Inside the head of a delivery robot, this part carries the plastic cap and presses the touchscreen up against the cap's gasket. Origin: door axis at the floor; x right, y rear, z up; mm.

Supports:
- spindle at (0,0), shoulder at z 906, with an 8 spigot 6 high;
- posts with M4 threads: top at z 906 at (-146,-10), tops at z 928 at (±30,148).

Carried:
- cap bosses for 3.5 screws from below: ends at z 910 at (±60,-42), at z 932 at (±60,150);
- screen: back tilted 11°, rising to the rear, with M3 threads at (±60,49.8,915.8) and (±60,108.7,927.2).

Loads: the gasket pushes the screen down with 180 N, which the cap's screws take. A finger adds 50 N.

The door's parts turn beneath, up to z 897. Weight up here is unwelcome. One per robot, 2,000 a year.

The seats lie at two heights with a slope between them, so a single strip with two bends meets them all. I cut it by laser from 4 mm aluminium, which fills the space between posts and cap bosses, and fold it at a 5 mm inside radius. The slope lies at 11°, flat against the screen's back.

It is 138 mm wide, 9 mm beyond the cap's screws. A window of 84 by 60 lies under the screen. Beside it, less two of the screen's screw holes, 47 mm of sheet remains. Even with the gasket's 180 N and the finger's 50 N at the middle of the 192 mm between the cap's screws, the stress is 230 × 192 / 4 / (47 × 4² / 6) = 88 MPa, well below the 190 MPa or so at which the sheet, 5052-H32, yields.

The rear posts are only 60 mm apart and the spindle is on the centre line, so the bracket could rock sideways. An arm 26 mm wide reaches out to the third post and stops that. The spigot's hole is 8.4 mm and the screws have clearance, so four supports can line up.

CAD program (CadQuery, mm):

```python
"""Screen bracket. Presses the screen into the cap, and stands on the door's spindle and three posts.

The origin is on the door's axis, level with the top of the front seat: z = 0 here is 910 above the floor.
"""

import math
import cadquery as cq
from cadquery.selectors import NearestToPointSelector


def slope(angle):
    return math.tan(math.radians(angle))


def corners(x, y, at=(0, 0)):
    """Four points, x and y to each side of a middle."""
    return [(at[0] + i * x, at[1] + j * y) for i in (1, -1) for j in (-1, 1)]


SCREEN_Y = 54
SCREEN_Z = 957
SCREEN_TILT = 11
M3 = 3.4
M4 = 4.5
ALU_T, ALU_BEND = 4, 5  # the column's sheet is aluminium, which keeps the centre of mass low
MID_ALU = ALU_T / 2
CAP_BOSS_X, CAP_SEATS = 60, [(-42, 910), (150, 932)]  # y and height
CAP_POSTS = [(-30, 148), (30, 148)]
SPINDLE_SPIGOT, SIDE_POST = (8, 6), (-146, -10)
SCREEN_KNEE_Y, SCREEN_HOLES = 20, corners(60, 30, (0, 18))


def bend(body, points, radius):
    """Rounds the two edges across the strip that pass through these (y, z) points."""
    first, second = [NearestToPointSelector((0, y, z)) for y, z in points]
    return body.edges(first + second).fillet(radius)


(front_y, front_z), (rear_y, rear_z) = CAP_SEATS
miter = MID_ALU * slope(SCREEN_TILT / 2)
knee, rise = SCREEN_KNEE_Y + miter, rear_z - front_z
shoulder = knee + rise / slope(SCREEN_TILT)
top = [(knee - miter, 0), (shoulder - miter, rise)]
bottom = [(knee + miter, -ALU_T), (shoulder + miter, rise - ALU_T)]

# The folded strip
bracket = (
    cq.Workplane("YZ")
    .polyline([
        (front_y - 8, 0), *top, (rear_y + 8, rise),
        (rear_y + 8, rise - ALU_T), *reversed(bottom), (front_y - 8, -ALU_T),
    ])
    .close()
    .extrude((2 * CAP_BOSS_X + 18) / 2, both=True)
)
bracket = bend(bracket, [top[0], bottom[1]], ALU_BEND)
bracket = bend(bracket, [bottom[0], top[1]], ALU_BEND + ALU_T)

# The arm to the side post
arm = (
    cq.Workplane("XY")
    .center(SIDE_POST[0] + 50, SIDE_POST[1])
    .slot2D(2 * 50 + 26, 26)
    .extrude(-ALU_T)
)
bracket = bracket.union(arm)

# The spindle's hole and the fixings
fixings = [SIDE_POST] + CAP_POSTS + [(s * CAP_BOSS_X, y) for y in (front_y, rear_y) for s in (1, -1)]
spindle_hole = cq.Workplane("XY").circle((SPINDLE_SPIGOT[0] + 0.4) / 2).extrude(30, both=True)
fixing_holes = cq.Workplane("XY").pushPoints(fixings).circle(M4 / 2).extrude(30, both=True)
bracket = bracket.cut(spindle_hole).cut(fixing_holes)

# The screen's holes and window, square to the screen
screen_plane = (
    cq.Workplane("XY", origin=(0, SCREEN_Y, SCREEN_Z - front_z))
    .transformed(rotate=(SCREEN_TILT, 0, 0))
    .plane
)
screen_holes = cq.Workplane(screen_plane).pushPoints(SCREEN_HOLES).circle(M3 / 2).extrude(-60)
window = (
    cq.Workplane(screen_plane)
    .center(0, 14)
    .rect(84 - 2 * 10, 60 - 2 * 10)
    .offset2D(10)
    .extrude(-60)
)
bracket = bracket.cut(screen_holes).cut(window)

result = bracket
```
